- Closes a chain guard from below, to keep fingers and leaves off the chain.
- Datum: the lower sprocket's centre. The chain rises forward at 44.6° to a second centre 184 mm away. Its outside runs 36 mm from the line of centres, and its pins reach 8.5 mm to each side.
- Upper guard: inner wall faces 39 mm apart, centred on the chain. The tray slides up along the chain between them.
- Two 2.9 mm tapping screws come through the right wall, 15 and 65 mm along the chain and 34 mm below its middle.
- At the lower centre a 20 mm shaft leaves on the right and a 45 mm hub on the left.
- Guard and tray shift 12 mm in all when the chain is tightened.
- Nothing lower than 60 mm under the datum.
- 50 a year; grease and damp.

This is a half-oval trough with shaft openings, and at fifty a year no mould pays for it. Sintered nylon gives the shape directly and shrugs off grease.

The trough follows the chain at 43.5 mm inside, which leaves 7.5 mm for slack and links. Full tightening moves the tray 6 mm forward and leaves 1.5 mm behind the lower sprocket. The skin is 2.5 mm, so the tray ends 46 mm below the datum. It is 38.4 mm wide, 0.6 less than the room between the guard's walls, and slides in without force.

The screws need thread, so the right cheek is 7 mm thick with 2.4 mm pilots through it. The left stays at 2.5 mm.

The openings are 36 mm for the shaft and 61 mm for the hub: each diameter plus 12 mm of tensioning travel and 4 mm of air. They run along the chain, so the tray can pass the shaft on its way in.

By themselves, the openings don't keep fingers off the chain. They leave 8 mm round shaft and hub, and up to 14 mm on one side once the chain is tightened, with the chain's pins only 13.5 mm in from the guard's outer faces. So the drive axle's designer is asked for a disc on each side that turns with the shaft, 2 mm clear of the guard: 56 mm across on the right, which passes inside the screw heads, and 90 mm on the left. The tray stays behind the guard's outer faces and leaves them room. The robot mustn't run without them.

A 6 mm drain goes through the skin straight below the datum, where the trough is lowest. Without it, water and oil would stand 13 mm deep before they spill over the edge of the left opening, and the chain would dip 5.5 mm into them. The chain runs 10 mm above the hole's mouth, out of a fingertip's reach.

The model, in build123d:

```python
"""Guard tray. About the drive axle: slides up under the chain, between the guard's walls, and closes it."""

import math
from build123d import *

LEFT = (-1, 0, 0)
RIGHT = (1, 0, 0)
SIDES = (-1, 1)
HANGING = (Align.CENTER, Align.CENTER, Align.MAX)
PLATE = 6
RAIL_Z = 200
TREAD_D = 120
AXLE_Y, AXLE_Z, AXLE_D = 600, RAIL_Z + TREAD_D / 2, 20
PILLOW_H = 33.3
TUBE = 40
FRAME_Z = AXLE_Z + PILLOW_H
FRAME_TOP = FRAME_Z + TUBE
CHAIN_PITCH = 12.7
CHAIN_LINKS = 44
TEETH = 15
SPROCKET_HUB_D = 45
CHAIN_SPAN = (CHAIN_LINKS - TEETH) / 2 * CHAIN_PITCH
REDUCER_H = 100
BED_Z = FRAME_TOP + PLATE
OUTPUT_Z = BED_Z + REDUCER_H / 2
CHAIN_SLOPE = math.degrees(math.asin((OUTPUT_Z - AXLE_Z) / CHAIN_SPAN))
OUTPUT_Y = AXLE_Y - CHAIN_SPAN * math.cos(math.radians(CHAIN_SLOPE))
TENSION = 12
GUARD_R = 46
GUARD_W = 44
GUARD_WALL = 2.5
GUARD_CHEEK, GUARD_TRAY_SCREWS = 7, ((15, -34), (65, -34))  # along the chain from the axle, and below its middle


def drill(plane, spots, d, depth):
    """Holes from a plane, against its normal, in the piece being built."""
    with Locations(plane), Locations(*spots):
        Cylinder(d / 2, depth, align=HANGING, mode=Mode.SUBTRACT)


CHAIN_WAY = Vector(0, OUTPUT_Y - AXLE_Y, OUTPUT_Z - AXLE_Z).normalized()
CHAIN_PLANE = Plane(Vector(), CHAIN_WAY, LEFT)
GUARD_IN, MOTOR_AXIS = GUARD_W / 2 - GUARD_WALL, (OUTPUT_Y - AXLE_Y, OUTPUT_Z - AXLE_Z)
SHAFT_ROOM = {-1: SPROCKET_HUB_D + 4 + TENSION, 1: AXLE_D + 4 + TENSION}  # the guard moves with the motor plate


def chain_room(width, x=0):
    """An oval round both sprockets."""
    with BuildSketch(CHAIN_PLANE.offset(-x)) as oval:
        with Locations((CHAIN_SPAN / 2, 0)):
            SlotCenterToCenter(CHAIN_SPAN, width)
    return oval.sketch


left, end = 0.6 - GUARD_IN, CHAIN_SPAN - 15
with BuildPart() as tray:
    extrude(chain_room(2 * GUARD_R, left), amount=GUARD_IN - left, dir=RIGHT)
    extrude(chain_room(2 * (GUARD_R - GUARD_WALL), left + GUARD_WALL), amount=GUARD_IN - GUARD_CHEEK - left - GUARD_WALL, dir=RIGHT, mode=Mode.SUBTRACT)
    for side in SIDES:
        extrude(chain_room(SHAFT_ROOM[side]), amount=GUARD_IN, dir=(side, 0, 0), mode=Mode.SUBTRACT)
    with BuildSketch(Plane.YZ):
        Polygon((2 * GUARD_R, -0.3), (0, -0.3), MOTOR_AXIS, (MOTOR_AXIS[0], CHAIN_SPAN), (2 * GUARD_R, CHAIN_SPAN), align=None)
    extrude(amount=GUARD_IN, both=True, mode=Mode.SUBTRACT)
    split(bisect_by=Plane(CHAIN_WAY * end, z_dir=CHAIN_WAY), keep=Keep.BOTTOM)
    drill(CHAIN_PLANE.offset(GUARD_CHEEK - GUARD_IN), GUARD_TRAY_SCREWS, 2.4, GUARD_CHEEK)
    drill(Plane.XY, [(0, 0)], 6, 2 * GUARD_R)  # drain, where the trough is lowest

result = tray.part
```
